Torque goes from a motor's rotor to three planet gears through this shaft: 2.75 N m at peak, up to 2,560 rpm, either way round.

Zero is the rear end of the aluminium rotor hub's bore. The hub is 11.4 mm across and reaches to 9; its bore will be cut to suit the shaft. An encoder magnet sits against zero from behind. The planets run from 9.55 to 16.55, at 10 mm centres: 36 teeth, module 0.4, 20°, profile shift 0.538, tips 15.55 mm. They roll in an 84-tooth ring, and the stage must give 8:1. A bearing of 4 mm bore sits from 21.5 to 25.5; the shaft slides into it and is pressed against it with 8 N. At assembly the front end passes between the planets.

Greased, -20 to 80 °C, 1,500 a year.

For 8:1 with an 84-tooth ring the sun has 12 teeth. A shift of 0.6 keeps so small a gear free of undercut and suits the 10 mm centres.

The weak point of such a shaft is usually the neck between gear and hub. Here there is none: the teeth run on through the hub as a spline. On the 4.28 mm root circle 2.75 N m makes about 180 MPa of shear. In the aluminium the spline presses with only some 25 MPa over its 9 mm.

Inside the hub the tips are ground down to 5.42 mm for a press fit. The step up to the full 6 mm stops the hub.

The front journal is 3.995 mm, below the tooth roots, so the hob runs out freely and the bearing slides on. The steel is 16MnCr5, hobbed end to end and case-hardened. Centre holes of 2 mm at both ends hold it for grinding. Straight holes would offer the grinder's centres only a sharp edge, so both have a 60° countersink, opened to 2.6 mm at the face.

The part in CadQuery (millimetres):

```python
"""Sun shaft. Its rear end, the brief's zero, lies at z = 5 here: z = 0 is the board with the encoder's sensor, behind the magnet."""

import cadquery as cq
from math import acos, atan, cos, degrees, pi, radians, sin, sqrt, tan

EDGE = 0.3  # edge break and lead-in
TIP_PLAY = 0.005
DRILL_POINT = 140
MODULE, PRESSURE_ANGLE = 0.4, 20
SUN_TEETH = 12
SUN_SHIFT = 0.6
SUN_TIP_D = 6
BACKLASH = 0.01  # off each tooth of sun and planets
SUN_BEARING = (4, 10, 4)  # MR104
FLANGE_FRONT = 33.5
ROTOR_HUB_FRONT = 14
SPLINE_D = 5.4
SPLINE_GRIP = 0.02
CENTRE_HOLE_D, CENTRE_HOLE_L = 2, 2
CENTRE_SINK_D, CENTRE_ANGLE = 2.6, 60  # the countersinks on which the grinder's centres bear
ENCODER_T = 2.5
ENCODER_REAR = 2.5  # over the board: 1.3 of air at a TSSOP sensor, 0.75 at an SOP-8
SUN_TIP = FLANGE_FRONT - 3
SUN_REAR, SUN_FRONT = ENCODER_REAR + ENCODER_T, SUN_TIP - SUN_BEARING[2]
SUN_SECTION = [
    (0, SUN_REAR), (SPLINE_D + SPLINE_GRIP, SUN_REAR, EDGE), (SPLINE_D + SPLINE_GRIP, ROTOR_HUB_FRONT),
    (SUN_TIP_D, ROTOR_HUB_FRONT), (SUN_TIP_D, SUN_FRONT, EDGE),
    (SUN_BEARING[0] - TIP_PLAY, SUN_FRONT), (SUN_BEARING[0] - TIP_PLAY, SUN_TIP, EDGE), (0, SUN_TIP)]


def polar(radius, angle):
    return radius * cos(radians(angle)), radius * sin(radians(angle))


def chamfered(section):
    """The corners of a turned section as (radius, height), with its chamfers cut."""
    corners, points = [cq.Vector(row[0] / 2, row[1]) for row in section], []
    for k, row in enumerate(section):
        neighbours = corners[k - 1], corners[(k + 1) % len(corners)]
        points += [corners[k] + (n - corners[k]).normalized() * row[2] for n in neighbours] if len(row) > 2 else [corners[k]]
    return [(p.x, p.y) for p in points]


def turned(section):
    return cq.Workplane("XZ").polyline(chamfered(section)).close().revolve(360, (0, 0, 0), (0, 1, 0))


def point_length(d):
    return d / 2 / tan(radians(DRILL_POINT / 2))


def root_diameter(teeth, shift):
    return MODULE * (teeth + 2 * shift - 2.5)


def gear_outline(teeth, shift, inner_d, outer_d, thinning):
    """Involute teeth between two diameters, the first on +x."""
    alpha, pitch_r = radians(PRESSURE_ANGLE), MODULE * teeth / 2
    base_r, inner, outer = pitch_r * cos(alpha), inner_d / 2, outer_d / 2
    at_base = (MODULE * (pi / 2 + 2 * shift * tan(alpha)) - thinning) / (2 * pitch_r) + tan(alpha) - alpha
    first, last = (tan(acos(min(base_r / r, 0.999))) for r in (inner, outer))
    rolls = [first + (last - first) * k / 4 for k in range(5)]
    flank = [(base_r * sqrt(1 + t * t), degrees(at_base - t + atan(t))) for t in rolls]
    foot = flank[0][1]
    outline = cq.Workplane("XY").moveTo(*polar(inner if inner < base_r else flank[0][0], -foot))
    for k in range(teeth):
        middle = k * 360 / teeth
        rising = [polar(r, middle - a) for r, a in flank]
        falling = [polar(r, middle + a) for r, a in reversed(flank)]
        if inner < base_r:
            outline = outline.lineTo(*rising[0])
        outline = (
            outline.spline(rising[1:], includeCurrent=True)
            .threePointArc(polar(outer, middle), falling[0])
            .spline(falling[1:], includeCurrent=True)
        )
        if inner < base_r:
            outline = outline.lineTo(*polar(inner, middle + foot))
        outline = outline.threePointArc(
            polar(inner, middle + 180 / teeth), polar(inner, middle + 360 / teeth - foot))
    return outline.close()


teeth = gear_outline(SUN_TEETH, SUN_SHIFT, root_diameter(SUN_TEETH, SUN_SHIFT), SUN_TIP_D + 0.1, BACKLASH)
# The teeth run from the rear end to the journal, so the hob needs no neck.
part = turned(SUN_SECTION).intersect(teeth.extrude(SUN_TIP))
for end, way in ((SUN_TIP, -1), (SUN_REAR, 1)):
    floor = end + way * CENTRE_HOLE_L
    sunk = end + way * (CENTRE_SINK_D - CENTRE_HOLE_D) / 2 / tan(radians(CENTRE_ANGLE / 2))
    part = part.cut(turned([(0, end), (CENTRE_SINK_D, end), (CENTRE_HOLE_D, sunk), (CENTRE_HOLE_D, floor),
                            (0, floor + way * point_length(CENTRE_HOLE_D))]))

result = part
```
